The main wall of a slope mower's electrics box, open at the rear for a panel and at both ends for end plates.

Datum: mid-width, outside of the front wall, underside; x to the left.

- Room: 600 wide, 120 deep, 245 high. It is welded to a cross member in front and to plates under its ends.
- Front wall, at x and height: 26 mm grommets at ±279, 210; M4 screws at −262 and −162, 112 and 148, and at −117 and −72, 202; pairs of M4 studs 69 mm apart about −15, 205 and 178, 205.
- Floor, at x and depth: M6 bolts at −112 and 273, 33; four M4 screws 124 × 60 mm apart about −208, 49.
- The rear needs a stiff border at least 15 mm wide along top and bottom, behind which a panel seat is welded.
- It carries 12 kg of batteries; rain gets in.
- 500 a year.

Front wall, top, floor and rear border can all come from one blank, so there is no seam on top for rain to find. I use DC01, which folds to a 2 mm inside radius without cracking, in 1.9 mm, which is thick enough to take clinched studs and stitch welds.

The section is 119 mm deep and 241 high. Both rear edges turn in by 20 mm. These rims stiffen the long free edges and frame the panel; they are folded first, while the press can still reach them.

All holes are cut in the flat: 26 mm for the grommets, 4.5 for M4 screws, 6.6 for the battery bolts, and 4 mm where studs are pressed in. Since water will get in, two 6 mm drains lie in the floor's rear corners, 25 mm from each end. The long outer edges are brushed, because hands meet them when the panel is off.

CAD program (build123d, mm):

```python
"""Box shell. The brief's datum lies at (0, 351, 235) here; y runs to the rear and z up."""

from build123d import *

PANEL_T = 1.52
BOX_T = 1.9
DECK_T = 3.04
PLATE_T = 4.76
BEND_R = {PANEL_T: 2, BOX_T: 2, DECK_T: 3.5, PLATE_T: 5}  # inside radius of each gauge
EDGE_BREAK = 0.3  # all cut edges: small blanks are tumbled, long ones brushed; drawn only on the long outlines that a hand meets
CLEAR = {3: 3.4, 4: 4.5, 5: 5.5, 6: 6.6, 8: 9, 10: 11}  # clearance holes
SIDES = (-1, 1)  # right, left
VENT_D = 6
BOX_X, BOX_Y, BOX_Z, BOX_RIM = 300, (351, 470), (235, 476), 20
WALL_Y = BOX_Y[0] + BOX_T
GROMMET_X, GROMMET_Z, GROMMET_HOLE = 279, 445, 26
CONTACTOR_AT, CONTACTOR_HOLES = (-94.5, 437), 45
PLATE_SCREWS = [(x, z) for x in (-262, -162) for z in (347, 383)]
BATTERY_BOLT_X = (-112, 273)
BATTERY_BOLT_Y = 384
CONTROLLER_AT = (-208, 400)
CONTROLLER_HOLES = (124, 60)
FUSES_AT = (-15, 440)
TERMINALS_AT = (178, 440)
STUD_SPAN = 69


def grid(w, h, about=(0, 0)):
    return [(about[0] + i * w / 2, about[1] + j * h / 2) for i in SIDES for j in SIDES]


def folded(t, *points, radius=None):
    """The section of bent sheet. The points are the sharp corners of one face; the metal lies to their left."""
    corners, radius = [Vector(p) for p in points], radius or BEND_R[t]
    ways = [(b - a).normalized() for a, b in zip(corners, corners[1:])]
    left = [Vector(-w.Y, w.X) for w in ways]
    other = [p + (a + b) * (t / (1 + a.dot(b))) for p, a, b in zip(corners, left[:1] + left, left + left[-1:])]
    with BuildSketch() as section:
        Polygon(*corners, *other[::-1], align=None)
        for p, q, a, b in zip(corners[1:], other[1:], ways, ways[1:]):
            outer, inner = (p, q) if a.cross(b).Z > 0 else (q, p)
            fillet(section.vertices().sort_by_distance(outer)[0], radius + t)
            fillet(section.vertices().sort_by_distance(inner)[0], radius)
    return section.sketch if section.face().normal_at().Z > 0 else Sketch([-section.face()])


def break_edges(sheet, t, size):
    """Chamfers a sheet piece's outline on both skins. Size 0 leaves the blank as it is cut."""
    skins = [face for face in sheet.faces() if all(abs(e.length - t) > 0.01 for e in face.edges())]
    rims = [e for face in skins for e in face.outer_wire().edges()]
    if size:
        chamfer([e for e in rims if rims.count(e) == 1], size)


def wall_screws():
    return [(CONTACTOR_AT[0] + s * CONTACTOR_HOLES / 2, CONTACTOR_AT[1]) for s in SIDES]


edge = EDGE_BREAK

(front, rear), (bottom, top) = BOX_Y, BOX_Z
section = folded(BOX_T, (rear, top - BOX_RIM), (rear, top), (front, top), (front, bottom), (rear, bottom), (rear, bottom + BOX_RIM))
with BuildPart() as shell:
    extrude(Plane.YZ * section, BOX_X, both=True)
    with BuildSketch(Plane.XZ.offset(-WALL_Y)):
        with Locations(*[(s * GROMMET_X, GROMMET_Z) for s in SIDES]):
            Circle(GROMMET_HOLE / 2)
        with Locations(*wall_screws(), *PLATE_SCREWS):
            Circle(CLEAR[4] / 2)
        with Locations(FUSES_AT, TERMINALS_AT), GridLocations(STUD_SPAN, 0, 2, 1):
            Circle(2)
    extrude(amount=BOX_T, mode=Mode.SUBTRACT)
    with BuildSketch(Plane.XY.offset(bottom)):
        with Locations(*grid(*CONTROLLER_HOLES, CONTROLLER_AT)):
            Circle(CLEAR[4] / 2)
        with Locations(*[(x, BATTERY_BOLT_Y) for x in BATTERY_BOLT_X]):
            Circle(CLEAR[6] / 2)
        with Locations(*[(s * (BOX_X - 25), rear - 22) for s in SIDES]):
            Circle(VENT_D / 2)
    extrude(amount=BOX_T, mode=Mode.SUBTRACT)
    break_edges(shell, BOX_T, edge)

result = shell.part
```
